The front plate of a cable cutter's head. Datum: the moving handle's pivot axis, x and y in the plate. Heights are above the spacer's face, on which the cover is clamped. Sizes in mm.

- Two flush M3 screws at (−34.8, −16.8) and (−25.2, −16.8).
- The pivot pin ends in a 5.9 spigot at the datum, which the cover must support.
- Round the pivot, the moving handle stands 2.34 high. It must swing freely.
- The toothed blade's rim runs under the cover near the pawl and must not lift.
- A holding pawl's tongue, 6 × 16 with 1.6 corners, passes through, centred at (−33.0, 6.0). It slides 4.3 along its length, toward (−0.57, −0.82), or 0.3 the other way, and pushes sideways with 2.6 kN.
- The pawl's 3.5 peg at (−40.7, 12.3) moves with it.
- A 2 mm pin at (−21.2, 1.7) wanders up to 6 toward the tongue.
- A release plate slides in front.
- 30,000 a year; oiled, outdoor use.

One sheet has to lie at two heights: low over the blade's rim, to stop it lifting, and high over the handle. A joggle of 2.54 mm does this and leaves 0.2 mm above the handle. A flat plate would have to lie at the upper height throughout and would leave the rim unguided.

The sheet is 2.5 mm thick. The tongue's straight side is 12.8 mm long, so 2.6 kN presses on the slot's wall with 81 MPa. Since the pawl slides there at every click, the steel is 16MnCr5, case-hardened for a hard skin over a tough core.

At this volume it is blanked, joggled, trimmed and pierced in dies. The openings come after forming, so that they stay in place. The tongue's slot is 6.4 mm wide, the peg has its own slot, and a rounded window leaves the 2 mm pin free. The pivot hole is reamed to 6 mm for the spigot, and the screw holes are countersunk so that the release plate can pass.

The part in CadQuery (millimetres):

```python
"""Cover. Its origin is the pivot; PIVOT and the frames below are set out from the blade's bolt."""

from math import acos, atan2, cos, degrees, hypot, radians, sin, tan
import cadquery as cq


def polar(r, angle, about=(0, 0)):
    return about[0] + r * cos(radians(angle)), about[1] + r * sin(radians(angle))


def turn(angle):
    return cq.Location((0, 0, 0), (0, 0, 1), angle)


def on(frame, *points):
    """Points (x, y, ...) of a slanted frame, seen from outside it."""
    return [(*(frame * cq.Location((x, y, 0))).toTuple()[0][:2], *rest) for x, y, *rest in points]


PIVOT = (-7.5, -58)
SHANK = cq.Location((*PIVOT, 0)) * turn(-15)  # along the fixed handle
SLIDE = cq.Location((-37, -43, 0)) * turn(-35)  # the release plate's frame
GUIDE = SLIDE * turn(-15)  # the holding pawl draws back along -y, square to its load
RELEASE = 4.3
FOLLOW_UP = 0.3
BLADE_T = 7.6
BLADE_GAP = 0.04
SPACER_T = 7.75
COVER_T = 2.5
ROOM_W = 12.9
MID = BLADE_GAP + BLADE_T / 2
RISE = ROOM_W / 2 + MID - SPACER_T
SPIGOT_D = 6
SLIP = 0.1
LOOSE = 0.4
COVER_HOLE = 3.4
SINK_D = 6.72
COVER_SCREWS = [(x, -16.8) for x in (-34.8, -25.2)]
PEG = (-10, -0.3)
PEG_D = 3.5
TONGUE_W = 6
TONGUE_ENDS = (-9, 7)
GROOVE_R = 1.6
TONGUE_PLAY = 0.2
COVER_OUTLINE = [(-37.8, -21.4, 1.5), (-19.7, -21.4, 1.5), (-12.5, -14.3, -5.7), (0, 0, 9), (-42, 14.5, 7)]
JOGGLE, JOGGLE_R = (-17.5, -14.2), 5
WINDOW = [(6.6, -2.7, 1.3), (12.4, -2.7, 1.3), (12.4, 0.5, 1.3), (6.7, -0.1, 1.3)]  # for the 2 mm pin, in SLIDE


def contour(arcs):
    """The tangents from arc to arc, and the arcs between them."""
    lines = []
    for (x, y, r), (u, v, s) in zip(arcs, arcs[1:] + arcs[:1]):
        normal = degrees(atan2(v - y, u - x) - acos((r - s) / hypot(u - x, v - y)))
        lines.append((polar(r, normal, (x, y)), polar(s, normal, (u, v))))
    first, end = lines[0]
    outline = cq.Workplane("XY").moveTo(*first).lineTo(*end)
    for start, end in lines[1:]:
        outline = outline.tangentArcPoint(start, relative=False).lineTo(*end)
    return outline.tangentArcPoint(first, relative=False).close()


def groove(play=0):
    """The tongue's slot. Its right side takes the load; play widens it on the left and at both ends."""
    right = (TONGUE_W + SLIP) / 2 - GROOVE_R
    left = right + 2 * GROOVE_R - TONGUE_W - TONGUE_PLAY - play
    low, high = TONGUE_ENDS[0] - RELEASE - play + GROOVE_R, TONGUE_ENDS[1] + FOLLOW_UP + play - GROOVE_R
    return on(GUIDE, *[(x, y, GROOVE_R) for x, y in ((right, low), (right, high), (left, high), (left, low))])


def joggled_sheet():
    """The cover's sheet, which steps up over the moving handle."""
    start, end = JOGGLE
    shift = COVER_T / 2 * tan(atan2(RISE, end - start) / 2)
    bottom = [(start + shift, 0), (end + shift, RISE)]
    top = [(start - shift, COVER_T), (end - shift, RISE + COVER_T)]

    def bends(*points):
        a, b = [cq.selectors.NearestToPointSelector((x, 0, z)) for x, z in points]
        return a + b

    return (
        cq.Workplane("XZ", origin=(0, 35, 0))
        .polyline([(-60, 0), *bottom, (20, RISE), (20, RISE + COVER_T), *reversed(top), (-60, COVER_T)])
        .close()
        .extrude(70)
        .edges(bends(top[0], bottom[1]))
        .fillet(JOGGLE_R - COVER_T / 2)
        .edges(bends(bottom[0], top[1]))
        .fillet(JOGGLE_R + COVER_T / 2)
    )


def cover_openings():
    peg_slot = [(PEG[0], PEG[1] + y, (PEG_D + LOOSE) / 2) for y in (FOLLOW_UP, -RELEASE)]
    return [on(SHANK ** -1, *arcs) for arcs in (on(SLIDE, *WINDOW), groove(TONGUE_PLAY), on(GUIDE, *peg_slot))]


part = joggled_sheet().intersect(contour(COVER_OUTLINE).extrude(COVER_T + RISE))
for arcs in cover_openings():
    part = part.cut(contour(arcs).extrude(COVER_T + RISE))

result = (
    part.cut(cq.Workplane("XY").circle(SPIGOT_D / 2).extrude(COVER_T + RISE))
    .copyWorkplane(cq.Workplane("XY", origin=(0, 0, COVER_T)))
    .pushPoints(COVER_SCREWS)
    .cskHole(COVER_HOLE, SINK_D, 90)
)
```
